On a wet grinder, a sliding hood hangs in front of a fixed rear wall. Coolant can splash out between them, under the hood's rear panel. Close that path without touching the hood.

Heights are from the panel's lower edge, distances from the wall's inner face. The panel lies 127 to 130 mm in front of the wall. It is 622 mm long and slides 440 mm lengthwise. The wall reaches at least 55 mm above the edge. Two brackets on the wall come down to 5 mm below it and a fixed cross baffle to 10 mm below it; the tallest work turns 20 mm below it.

The part sees only spray, drips and wash-down. One goes on each of 25 machines a year.

A shelf alone would let spray pass over its front, so I make a shelf with an upturned lip. The spray must then turn twice to get out.

The shelf reaches 147 mm from the wall and passes under the panel. Its top is 11 mm below the panel's edge, which clears the sliding hood and leaves 6 mm under the brackets and 1 mm under the baffle. Its underside is 14 mm below the edge, 6 mm above the tallest work.

The lip stands on the work's side of the panel with a 14 mm gap, and rises 20 mm above the panel's edge. The hood sweeps 622 + 440 = 1,062 mm; the ledge is 1,065 mm long, so the overlap holds at both ends of the stroke.

Shelf and lip alone wouldn't close the path at the end by the shut hood. Beyond that end the wet space runs on under a fixed roof, 52 to 55 mm above the panel's edge, and spray could come in endways behind the panel through an opening 127 mm wide and 11 + 52 = 63 mm high. So a 3 mm plate stands upright on that end of the shelf, 123 mm wide from the wall and 11 + 55 = 66 mm high. It stays 4 mm behind the panel, and the trough still drains past it along the lip.

One bend in 3 mm mild steel gives the lip and stiffens the long free edge. The blank and the end plate are cut by laser. The blank is bent, the plate is welded on its end, and both are welded to the wall along their rear edges.

The part in build123d (millimetres):

```python
"""Drip ledge, in the machine's coordinates: the wall's inner face is at y = 657 with the work toward -y, the panel's lower edge is at z = 1600, and the hood opens toward +x."""

import math
from build123d import *

BASE_Y = 660
END_X = 138
SHEET = 3
GUARD_X = (END_X - SHEET, 380)
GUARD_Z = (700, 1655)
HOOD_Y = (-640, 530)
HOOD_TRAVEL = 440
HOOD_BACK_X = 1005
UP = (0, 0, 1)
RIGHT = (1, 0, 0)
BACK = (0, 1, 0)
AXES = {"X": RIGHT, "Y": BACK, "Z": UP}


def across(axis, level):
    """The sketch plane square to an axis. Its coordinates are (y, z), (x, z) or (x, y)."""
    return {"X": Plane.YZ.offset(level), "Y": Plane.XZ.offset(-level), "Z": Plane.XY.offset(level)}[axis]


def blended(points, radii, closed):
    """Lines through the points, with an arc at each corner that has a radius."""
    corners = []
    for k, (p, r) in enumerate(zip(points, radii)):
        if not r:
            corners.append((p, None, p))
            continue
        a, b = (points[k - 1] - p).normalized(), (points[(k + 1) % len(points)] - p).normalized()
        half = math.radians(a.get_angle(b)) / 2
        corners.append((p + a * (r / math.tan(half)), p + (a + b).normalized() * (r / math.sin(half) - r), p + b * (r / math.tan(half))))
    edges = []
    for k, (start, middle, end) in enumerate(corners):
        if middle is not None:
            edges.append(Edge.make_three_point_arc(start, middle, end))
        following = corners[(k + 1) % len(corners)][0]
        if (closed or k < len(corners) - 1) and (following - end).length > 1e-6:
            edges.append(Edge.make_line(end, following))
    return Wire(edges)


def outline(points):
    """A face from corners (u, v) or (u, v, radius)."""
    if sum(a[0] * b[1] - a[1] * b[0] for a, b in zip(points, points[1:] + points[:1])) < 0:
        points = points[::-1]
    return Face(blended([Vector(*p[:2]) for p in points], [p[2] if len(p) > 2 else 0 for p in points], True))


def folded(points, t):
    """The section of bent sheet: points run along one face, the metal lies to their right; inside radius t unless given."""
    face, other = [], []
    for k, p in enumerate(points):
        here = Vector(*p[:2])
        a = (here - Vector(*points[k - 1][:2])).normalized() if k else None
        b = (Vector(*points[k + 1][:2]) - here).normalized() if k < len(points) - 1 else a
        a = a if k else b
        turn, inside = a.cross(b).Z, p[2] if len(p) > 2 else t
        there = here + Vector(a.Y + b.Y, -a.X - b.X) * (t / (1 + a.dot(b)))
        radii = (0, 0) if abs(turn) < 1e-9 else (inside + t, inside) if turn < 0 else (inside, inside + t)
        face.append((here.X, here.Y, radii[0]))
        other.append((there.X, there.Y, radii[1]))
    return face + other[::-1]


def prism(axis, span, section, mode=Mode.ADD):
    """Extrudes corners, or a sketch, over a span of an axis."""
    section = outline(section) if isinstance(section, list) else section
    extrude(across(axis, min(span)) * section, abs(span[1] - span[0]), dir=AXES[axis], mode=mode)


with BuildPart() as ledge:
    prism("X", (GUARD_X[1], HOOD_BACK_X + HOOD_TRAVEL), folded([(BASE_Y - SHEET, 1586), (510, 1586), (510, 1620)], SHEET))
    edge, wall, foot, top = HOOD_Y[1] + 4, BASE_Y - SHEET, 1586 + SHEET, GUARD_Z[1]
    prism("X", (GUARD_X[1], GUARD_X[1] + SHEET), [(edge, foot), (wall, foot), (wall, top), (edge, top)])  # end plate, shuts the way in behind the panel

result = ledge.part
```
